Our robot's camera gets a coloured surround for its lens, so that students see at a glance which way it looks. It sits in a recess in the black ABS front shell.

Measure from the lens axis and from the housing's seam behind it. The recess floor is 18.5 mm ahead of the seam at the axis and falls back 0.41 mm for every mm sideways and 0.09 mm for every mm upward, then more steeply sideways near the ends. On the middle line the recess runs from 10.9 mm below the axis to 8.9 above, and it closes to a point about 18 mm out on each side. The chin below it stands 22 mm ahead of the seam; stay behind that. The lens tube is 14 mm in diameter and passes through.

There's no load beyond fingers and the odd knock. 2,000 a year, and the colour must not scratch off.

Colour that can't scratch off means coloured plastic rather than paint, so the surround is moulded in blue ABS, which also glues well to the shell.

It's a shell 1.2 mm thick that follows the recess's sloping facets, with 0.1 mm of play at the edges. Its front stays about 1 mm behind the chin, which takes knocks first.

Because the facets fall away sideways, the edge of a plain hole would lie about 2.3 mm further back at the sides than at the top, and 3.7 mm further back than at the bottom. A conical swell, 21 mm across at its base and 15.8 at its front, builds the sides up into a round collar. The lens hole is about 14.5 mm across and slightly drafted, so it clears the tube.

The points are cut off 17.9 mm from the middle. That leaves a small flat at each tip, and the gate sits on one of them, away from the visible face.

The part in OpenSCAD (millimetres):

```openscad
// Camera visor. x points forward, y to the left, z up; the housing's seam lies at x = 3, the lens axis at y = 0, z = 34.4.

$fn = 96;

DRAFT = 1;
HEAD_FRONT = 26;
VISOR_T = 1.2;
VISOR_HALF = 17.9;
VISOR_PLAY = 0.1;
LENS_Z = 34.4;
LENS_D = 14;
LENS_PLAY = 0.7;
LENS_COLLAR_D = [21, 15.8];  // the visor swells round the lens
LENS_COLLAR_X = [17.5, 21.5];
TEMPLE = [14.5, 18, 46.2];
BROW_TIP = [24, 0, 43.4];
CHEEK = [10, 19.2, 34.5];
CHIN = [22, 16, 22];
CHIN_TIP = [25, 0, 23.5];

// The facet that runs straight across the head through two points.
function across(a, b) = [[a.x, 0, a.z], [a.x, 1, a.z], [b.x, 0, b.z]];

RECESS_BACK = [across(CHEEK, TEMPLE), across(CHEEK, CHIN)];
RECESS_ENDS = [[BROW_TIP, TEMPLE, [14, 0, 42.9]], [CHIN_TIP, CHIN, [16, 0, 24]]];
VISOR_FACETS = [
    [[22, 0, 43], [23.8, 0, 23.5], [15, 16.3, 46]],
    [[15, 16.3, 46], [20.2, 13.5, 23.5], [11, 18.3, 34.5]]
];

module block(x0, x1, y0, y1, z0, z1) {
    translate([x0, y0, z0]) cube([x1 - x0, y1 - y0, z1 - z0]);
}

// Drafted pin along x: d across at x0, narrowing toward x1.
module pin(d, x0, x1) {
    translate([x0, 0, LENS_Z]) rotate([0, 90, 0])
        cylinder(h = x1 - x0, r1 = d / 2, r2 = d / 2 - (x1 - x0) * tan(DRAFT));
}

// Everything outside a facet that is moved inward by inset.
module beyond(corners, inset, inside) {
    a = corners[0];
    n = cross(corners[1] - a, corners[2] - a);
    normal = n / norm(n);
    outward = normal * (a - inside) > 0 ? normal : -normal;
    translate(a - outward * inset)
        rotate([0, acos(outward.z), atan2(outward.y, outward.x)])
            translate([-100, -100, 0]) cube(200);
}

// A body that is bounded by facets, each moved inward by inset.
module faceted(facets, inset = 0, inside = [0, 0, LENS_Z]) {
    difference() {
        block(-20, 40, -30, 30, 0, 60);
        for (corners = facets) beyond(corners, inset, inside);
    }
}

// The facets of both sides meet in a ridge at y = 0.
module visor_body(inset = 0) {
    intersection() {
        faceted(VISOR_FACETS, inset);
        mirror([0, 1, 0]) faceted(VISOR_FACETS, inset);
    }
}

// The brow and the chin of both sides meet in a valley at y = 0.
module recess(grown) {
    inside = [HEAD_FRONT, 0, LENS_Z];
    intersection() {
        faceted(RECESS_BACK, -grown, inside);
        union() {
            faceted(RECESS_ENDS, -grown, inside);
            mirror([0, 1, 0]) faceted(RECESS_ENDS, -grown, inside);
        }
    }
}

module lens_collar() {
    translate([LENS_COLLAR_X[0], 0, LENS_Z]) rotate([0, 90, 0])
        cylinder(h = LENS_COLLAR_X[1] - LENS_COLLAR_X[0],
                 d1 = LENS_COLLAR_D[0], d2 = LENS_COLLAR_D[1]);
}

module lens_bore() {
    pin(LENS_D + LENS_PLAY, TEMPLE.x, HEAD_FRONT);
}

module visor() {
    difference() {
        intersection() {
            union() {
                visor_body();
                lens_collar();
            }
            recess(-VISOR_PLAY);
            block(-30, 50, -VISOR_HALF, VISOR_HALF, -10, 70);  // a land at the tip takes the gate
        }
        visor_body(VISOR_T);
        lens_bore();
    }
}

visor();
```
